This is one of two crossing levers in folding pocket pliers used in the wet; 200,000 a year are needed, and the same blank, turned over about x, must also serve as the other lever. From the jaw pivot, with x to the tip and z = 0 on the lap, it takes a 5 mm rivet tail, flush at z = 3.5, and at (-12.6, -8.3) a 6 mm rivet in a 12 mm wide channel handle, which points back and 9.6° outward, folds 171° forward and needs 0.8 mm for a washer at z = -6. The handle's 1.2 mm spring tongue presses on the lever 6 mm inward of that rivet and thrusts endwise with 2,060 N under a 200 N grip; the jaws open 36°, hold 0.3 mm line and nuts, shear 1.5 mm copper, reach 35 mm past the joint, and fold beside tools at z = 4.0, or 2.2 beyond x = 30.

Teeth, bosses and a half-thick hub in one hard piece call for investment-cast 420 stainless, hardened, with the lap and the cutter ground afterwards: the two levers turn with 0.04 mm between their laps, which is less than a casting's scatter.

The hub has R8 and turns in a recess of R8.6, which leaves room for casting scatter. The cutting edge stands 0.3 mm past the centre line; two such edges overlap and shear. A 0.8 mm radius eases the corner where the cutter meets the hub.

The tip is 49 mm from the pivot, and the jaw thins from 7 to 1.6 mm, which clears the stowed tools. Its gripping face is relieved by 0.25 mm at the root so that the tips meet first. A toothed hollow behind it holds nuts.

On the tang, the tongue rests on a flat 6 mm from the rivet, and a shoulder takes its thrust. To fold, the tongue climbs 1.2 mm onto a cam of R7.2, then drops into a hollow. Bosses fill the channel except for the washer's 0.8 mm.

CAD program (CadQuery, mm):

```python
"""Plier half. Riveted fast to the jaw rivet's tail."""

from math import cos, hypot, radians, sin, sqrt, tan
import cadquery as cq

HEAD_T, HUB_R, HUB_PLAY, LAP_PLAY = 7, 8, 0.6, 0.04  # the recess's round corner lies outside the other half's cast hub
JAW_L, JAW_W, TIP_W, TIP_T, TAPER_X, JAW_CHAMFER = 49, 9.5, 1.8, 1.6, 12, 0.5
CUTTER_X, CUTTER_LAP, CUTTER_ANGLE, CUTTER_RELIEF = 13.5, 0.3, 60, 1.5  # the edges pass each other and shear
HOLLOW_X, HOLLOW_L, HOLLOW_DEPTH = 20.3, 13, 1.8
TEETH, TOOTH_PITCH, TOOTH_DEPTH = 6, 1.6, 0.9
NOSE_RELIEF = 0.25  # at the nose's root, so that the tips meet first
SERRATIONS, SERRATION_PITCH, SERRATION_DEPTH = 22, 1, 0.3  # across the gripping face of the nose
HEEL_ANGLE, HEEL_R, JAW_OPENING, ROOT_R = 68, 10.3, 36, 0.5
THROAT_R = 0.8  # where the cutter and the tang's inner side run into the hub
PIVOT_TAIL = 5
SINK = 1
TANG_PIN, SPLAY = (-12.6, -8.3), 9.6  # the shut handles spread by SPLAY each
TANG_CAM_R, TANG_FLAT, SHOULDER_X, SHOULDER_Y = 7.2, 6, -0.5, -7.4  # cam and stop; the tongue climbs from the flat onto the cam before the handle folds
CAM_END, DETENT, DETENT_END = 60, (5.7, 82), (6.5, 113)  # the cam falls to a hollow (radius, angle) that holds the handle folded
BOSS_D, BOSS_ROOT_R = 10.2, 0.5  # a boss on each side of the tang fills the channel
INSIDE = 12
FRONT_RIVET = (6, 5)
TANG_GAP = 0.8
TANG_ARM = sqrt(TANG_CAM_R**2 - TANG_FLAT**2)


def polar(r, angle):
    return r * cos(radians(angle)), r * sin(radians(angle))


TANG_PLACE = cq.Plane(origin=(*TANG_PIN, 0), xDir=(*polar(1, 180 + SPLAY), 0), normal=(0, 0, 1))
RELIEF_X = HOLLOW_X - (TEETH - 1) * TOOTH_PITCH / 2  # the cutter runs out in the first notch of the hollow


def jaw_outline():
    def hollow(x):
        return HOLLOW_DEPTH * (1 - (2 * (x - HOLLOW_X) / HOLLOW_L) ** 2)

    teeth = [(x := RELIEF_X + (k - 1) * TOOTH_PITCH / 2, hollow(x) + k % 2 * TOOTH_DEPTH) for k in range(2 * TEETH)]
    nose_x = RELIEF_X + (TEETH - 0.3) * TOOTH_PITCH
    nose = [(x := nose_x + k * SERRATION_PITCH / 2, NOSE_RELIEF * (JAW_L - x) / (JAW_L - nose_x) + k % 2 * SERRATION_DEPTH) for k in range(2 * SERRATIONS + 1)]
    return [(ROOT_R, -CUTTER_LAP), (CUTTER_X, -CUTTER_LAP), *teeth, *nose, (JAW_L, 0),
            (JAW_L, TIP_W), (16.5, JAW_W), polar(HEEL_R, HEEL_ANGLE), (ROOT_R, 0)]


def tang():
    """In the handle's axes: the stop shoulder, the flat and the hollow for the tongue, and the face that ends the jaws' opening."""
    hub, stop = [TANG_PLACE.toLocalCoords(cq.Vector(*p, 0)) for p in ((0, 0), polar(HEEL_R, -HEEL_ANGLE - JAW_OPENING))]
    return (
        cq.Workplane(TANG_PLACE)
        .workplane(offset=-HEAD_T / 2)
        .polyline([polar(TANG_CAM_R, CAM_END), polar(*DETENT), polar(*DETENT_END), (stop.x, stop.y), (hub.x, hub.y),
                   (-6, -6.5), (SHOULDER_X, SHOULDER_Y), (SHOULDER_X, 0.3 - TANG_FLAT), (TANG_ARM, -TANG_FLAT)])
        .threePointArc((TANG_CAM_R, 0), polar(TANG_CAM_R, CAM_END))
        .close()
        .extrude(HEAD_T)
    )


def on_hub(edge):
    return abs(hypot(edge.Center().x, edge.Center().y) - HUB_R) < 0.01


bore = PIVOT_TAIL

jaw = (
    cq.Workplane(origin=(0, 0, -HEAD_T / 2))
    .polyline(jaw_outline())
    .close()
    .extrude(HEAD_T)
    .edges(cq.selectors.NearestToPointSelector((JAW_L, TIP_W, 0)))
    .fillet(0.8)
    .edges(cq.selectors.NearestToPointSelector((16.5, JAW_W, 0)))
    .fillet(20)
)
hub = cq.Workplane(origin=(0, 0, -HEAD_T / 2)).circle(HUB_R).extrude(HEAD_T)
half = (
    jaw.union(tang())
    .union(hub)
    .edges("|Z")
    .filter(lambda e: on_hub(e) and abs(e.Center().y) < HUB_R / 2)
    .fillet(THROAT_R)
    .edges("|Z")
    .filter(lambda e: on_hub(e) and abs(e.Center().y) > HUB_R / 2)
    .fillet(ROOT_R)
)

# the nose thins toward the tip
taper = (
    cq.Workplane("XZ", origin=(0, 2 * JAW_W, 0))
    .polyline([(TAPER_X, HEAD_T / 2), (JAW_L, TIP_T / 2), (JAW_L, HEAD_T / 2)])
    .close()
    .extrude(4 * JAW_W)
)
half = (
    half.cut(taper)
    .cut(taper.mirror("XY"))
    .edges()
    .filter(lambda e: e.Center().x > HUB_R - 2 and e.Center().y > JAW_W / 2 and abs(e.tangentAt(0.5).x) > 0.5)
    .chamfer(JAW_CHAMFER)
)

# Room for the other half's hub and cutter.
recess = (
    cq.Workplane(origin=(0, 0, LAP_PLAY / 2 - HEAD_T))
    .circle(HUB_R + HUB_PLAY)
    .extrude(HEAD_T)
    .union(
        cq.Workplane()
        .box(RELIEF_X + 0.3, 1 + CUTTER_RELIEF, HEAD_T, centered=False)
        .translate((0, -1, LAP_PLAY / 2 - HEAD_T))
    )
    .edges(">Z")
    .fillet(ROOT_R)
)
half = half.cut(recess)

# the bevel runs into the hub with a radius
edge_z, slope, out = 0.1, tan(radians(CUTTER_ANGLE)), HEAD_T / 2 + 0.05
cutter = (
    cq.Workplane("YZ", origin=(HUB_R, -CUTTER_LAP, 0))
    .polyline([(-0.5, edge_z - 0.5 * slope), ((out - edge_z) / slope, out), (-0.5, out)])
    .close()
    .extrude(RELIEF_X - HUB_R)
    .faces("<X")
    .edges("not(|Y or |Z)")
    .fillet(THROAT_R)
)
half = half.cut(cutter)

# the boss on the lap side is lower by the washer's gap
boss = cq.Workplane(origin=(*TANG_PIN, TANG_GAP - INSIDE / 2)).circle(BOSS_D / 2).extrude(INSIDE - TANG_GAP)
boss_roots = cq.selectors.BoxSelector(
    (TANG_PIN[0] - 1, TANG_PIN[1] - 1, -HEAD_T / 2 - 0.1),
    (TANG_PIN[0] + 1, TANG_PIN[1] + 1, HEAD_T / 2 + 0.1),
)
half = (
    half.union(boss)
    .edges(boss_roots)
    .fillet(BOSS_ROOT_R)
    .copyWorkplane(cq.Workplane(origin=(*TANG_PIN, INSIDE / 2)))
    .hole(FRONT_RIVET[0])
    .copyWorkplane(cq.Workplane(origin=(0, 0, HEAD_T / 2)))
    .cskHole(bore, bore + 2 * SINK, 90)
)

result = half
```
